Design the hinge shaft on which a monitor's head tilts. Positions are along its axis from the middle of the hinge; it goes in from the left.

- Left: a fixed ear (-20 to -17) and a moving leg (-25 to -22), both with round 14 mm holes. The leg must be free to float sideways.
- Between the ears: a coil spring of 16 mm inside diameter and a collar of 14.2 mm bore.
- Right: a fixed ear (17 to 20) with an 11 mm hole, 8.15 mm across two flats; a washer with the same hole (20 to 22); the moving leg (22 to 25) with a round 11 mm hole; a second such washer (25 to 27); disc springs, 2.3 mm in all; and an M8 lock nut, 9.2 mm high.

The nut clamps with 350 N, and the leg rubs with 1 N m, which must not loosen it. A hood leaves 42 mm each way. 100,000 a year.

Only the right side should be clamped, so the shaft has a shoulder there and a plain end on the left.

The plain part is 13.8 mm thick and 44 mm long. It runs from the right ear's inner face to -27, which is 2 mm past the left leg, and the leg can float on it. It also carries the spring and collar. Its ends have 1 mm chamfers. The shoulder left inside the chamfer bears on about 29 mm² of the ear, or 12 MPa at 350 N.

The neck is 10.8 mm round with flats 8 mm apart. It locks into the ear and both washers, so the moving leg can't turn the nut. At 9.7 mm long it stops 0.3 mm short of the outer washer's face, and the springs clamp the stack.

The M8 end reaches 39 mm, just through the nut at 38.5. Being thinner, it finds the holes and draws them into line.

C10C steel, extruded cold in steps, thread rolled, zinc plated.

The model, in FreeCAD:

```python
"""Tilt shaft. Keyed in the right ear, where its nut clamps the bracket's leg between two washers. The left leg floats on its plain end.

z = 0 is the shoulder, 17 mm to the right of the hinge's middle; +z points right."""

import FreeCAD as App
import Part
from FreeCAD import Vector

NECK_CLEAR = 11
ARBOR_CLEAR = 14
PLAY = 0.2
NECK = (NECK_CLEAR - PLAY, 8)
STUD_NECK = 9.7
STUD_L = 22
STUD_THREAD = 11
ARBOR, ARBOR_LEAD = (ARBOR_CLEAR - PLAY, 44), 1  # the tilt shaft's plain length and its chamfers


def double_d(d, flats, length):
    section = Part.makeBox(flats, 2 * d, length, Vector(-flats / 2, -d, 0))
    return Part.makeCylinder(d / 2, length).common(section)


def keyed_shank():
    """A round journal with two flats, then M8. The flats key into the right ear and both washers, so that turning can't undo the nut."""
    core = Part.makeCylinder(7.2 / 2, STUD_L)
    thread = Part.makeCylinder(8 / 2, STUD_THREAD, Vector(0, 0, STUD_L - STUD_THREAD))
    return double_d(*NECK, STUD_NECK).multiFuse([core, thread])


arbor = Part.makeCylinder(ARBOR[0] / 2, ARBOR[1], Vector(0, 0, -ARBOR[1]))
rims = [e for e in arbor.Edges if isinstance(e.Curve, Part.Circle)]
shaft = arbor.makeChamfer(ARBOR_LEAD, rims).fuse(keyed_shank()).removeSplitter()

result = shaft
Part.show(result)
```
